We need the lower rail of the bay that holds the control cabinet in a crate filler's base. It joins two uprights of 50 mm square tube whose facing sides are 1,410 mm apart. Measure from its middle.

The cabinet, about 80 kg, stands 2 mm above the rail on shims. Two M8 screws come down through the cabinet's floor 660 mm either side of the middle, on the rail's centre line, with 12 mm of thread to spare below the shims. At 250 mm to one side, a 50 mm square cross tube meets the rail's inner face and presses down with up to 600 N from a cylinder.

The opposite side of the base needs the same length, without a cabinet. Two pane tabs, 36 mm wide and 5 mm thick, are welded upright on that rail's top face, centred 645 mm either side of the middle, with their inner sides 7 mm outward of the centre line. The hall is damp. Sixty a year.

The rail is a 1,410 mm length of 50 x 50 x 5 S235 box tube, sawn square and welded between the uprights. It has their size, so all faces come flush.

The cabinet hardly bends it, because its screws sit 45 mm from the ends. The cross tube decides: 600 N x 0.955 x 0.455 / 1.41 = 185 N m. On a section modulus of about 11 cm³ that is 17 MPa.

A 5 mm wall would give an M8 screw only four threads. The top wall is therefore drilled 13 mm at ±660 for welded-in threaded bushes 12 mm long, which take the whole screw. The lower wall stays whole. Both sides of the base use the same drilled rail, so one jig and one stock item serve for all sixty. On the opposite side, though, bushes on top would lie only 0.5 mm from the pane tabs, with no room for their welds, and their open threads would let water into a tube that has no drain. That rail is therefore welded in upside down, so that the tabs stand on its whole wall and the bushes lie underneath. There they reach 7 mm up into the tube and wouldn't drain it either, so after painting an M8 x 10 set screw with thread sealant closes each of the two.

CAD program (CadQuery, mm):

```python
"""Cabinet bay rail, as it lies under the cabinet; on the base's opposite side it is welded in upside down."""

import cadquery as cq

BUSH = {4: (7, 8), 5: (9, 10), 6: (11, 10), 8: (13, 12)}  # weld-in threaded bushes: hole and length
TUBE = 50
TUBE_WALL = 5
HALF = TUBE / 2
LEG_X = (190, 1650, 2485, 3290)
BAYS = [(a + HALF, b - HALF) for a, b in zip(LEG_X, LEG_X[1:])]
CABINET_BOLT_X = (-660, 660)


def box_tube(length, size=(TUBE, TUBE), wall=TUBE_WALL):
    outside = cq.Workplane("XY").box(length, *size).edges("|X").fillet(1.5 * wall)
    inside = cq.Workplane("XY").box(length, size[0] - 2 * wall, size[1] - 2 * wall).edges("|X").fillet(wall / 2)
    return outside.cut(inside)


# Holes for the threaded bushes
hole_d, bush_length = BUSH[8]
seat_holes = (
    cq.Workplane("XY", origin=(0, 0, HALF))
    .pushPoints([(x, 0) for x in CABINET_BOLT_X])
    .circle(hole_d / 2)
    .extrude(-bush_length)
)

result = box_tube(BAYS[0][1] - BAYS[0][0]).cut(seat_holes)
```
